- Datum: the plate's centre, on its rear face; y is sideways, z up, and the wearer is in front.
- The plate joins the feet of two back struts across the small of the back, and backs a foam pad.
- Feet: flat front faces 20 mm wide at y = ±65, from z = −28 to 42. They take 4.2 mm tapping screws at z = ±21.
- Belt: in a groove of each foot lies a loose upright bar, 6 mm across and 34 mm long, centred at z = 0. The plate must keep it in. 25 mm webbing runs from the bar through the plate, 45° outward.
- Pad: 164 × 76 mm, glued to the front.
- Each belt half pulls with 82 N forward and 82 N outward.
- The spine must not be pressed, and the sides must not dig into the hips.
- Sweat, rain. 10 a year.

The loads are small, and the plate lies against a person. ABS sheet of 3 mm can be routed with a 3 mm cutter and bent hot over a form, with no mould. It should not be laser-cut: ABS melts at the edge, and its fumes contain hydrogen cyanide.

The plate is 82 mm high and about 207 mm wide. Its last 20 mm on each side turn forward by 15° round the hips, with a 10 mm inside bend and 12 mm corners.

Each belt window is 18 × 27 mm. The webbing passes, but the 34 mm bar overlaps the plate by 3.5 mm at top and bottom and cannot come out. The windows sit 3.5 mm outside the bars' centre-lines, because the belt leaves outward.

A window of 72 × 34 mm spares the spine. Above and below it the plate still has 48 × 3 mm in all, so the belt's sideways pull of 82 N is only 0.6 MPa in tension. The bar's middle lies 3 mm behind the plate's rear face, so 4.5 mm behind the middle of the sheet. If the struts take none of that moment, it adds 82 × 4.5 / (48 × 3² / 6) = 5.1 MPa in bending. The sum is under 6 MPa, and ABS yields at about 40 MPa.

Four 4.6 mm holes leave the tapping screws a little room.

CAD program (CadQuery, mm):

```python
"""Waist plate. x toward the wearer, from its back face; its wings curve forward round the hips."""

from math import cos, radians, sin, tan
import cadquery as cq

STRUT_Y = 65
EDGE_R = 1.5
PANEL_T = 3
PANEL_HOLE = 4.6
WAIST_Z, WAIST_H, WING_Y, WING_L, WING_ANGLE, WING_R, WING_CORNER = -455, 82, 84, 20, 15, 10, 12
WAIST_SCREWS = (WAIST_Z + 21, WAIST_Z - 21)
BELT_WINDOW_Y = STRUT_Y + 3.5
BELT_WINDOW_W = 18
BACK_CORNER = 6
SPINE_WINDOW = (72, 34)
WEB_W = 25
SLOT_L = WEB_W + 2


def polar(r, angle):
    return r * cos(radians(angle)), r * sin(radians(angle))


tip = cq.Vector(0, WING_Y) + cq.Vector(*polar(WING_L, 90 - WING_ANGLE))
edge, shift = tip + cq.Vector(*polar(PANEL_T, -WING_ANGLE)), PANEL_T * tan(radians(WING_ANGLE / 2))
half = [(PANEL_T, WING_Y - shift), (edge.x, edge.y), (tip.x, tip.y), (0, WING_Y)]

plate = (
    cq.Workplane("XY")
    .workplane(offset=-WAIST_H / 2)
    .polyline([*half, *[(x, -y) for x, y in reversed(half)]])
    .close()
    .extrude(WAIST_H)
)
plate = plate.edges("|Z and <X").fillet(WING_R + PANEL_T)
plate = plate.edges("|Z").filter(lambda e: abs(e.Center().x - PANEL_T) < 1e-3).fillet(WING_R)
plate = plate.faces("<Y or >Y").edges("#Z").fillet(WING_CORNER)

screws = (
    cq.Workplane("YZ")
    .pushPoints([(s * STRUT_Y, z - WAIST_Z) for s in (-1, 1) for z in WAIST_SCREWS])
    .circle(PANEL_HOLE / 2)
    .extrude(PANEL_T)
)

# windows for the belt and the spine
belt_windows = (
    cq.Workplane("YZ")
    .pushPoints([(-BELT_WINDOW_Y, 0), (BELT_WINDOW_Y, 0)])
    .rect(BELT_WINDOW_W, SLOT_L)
    .extrude(PANEL_T)
    .edges("|X")
    .fillet(EDGE_R)
)
spine_window = cq.Workplane("YZ").rect(*SPINE_WINDOW).extrude(PANEL_T).edges("|X").fillet(BACK_CORNER)

result = plate.cut(screws).cut(belt_windows).cut(spine_window)
```
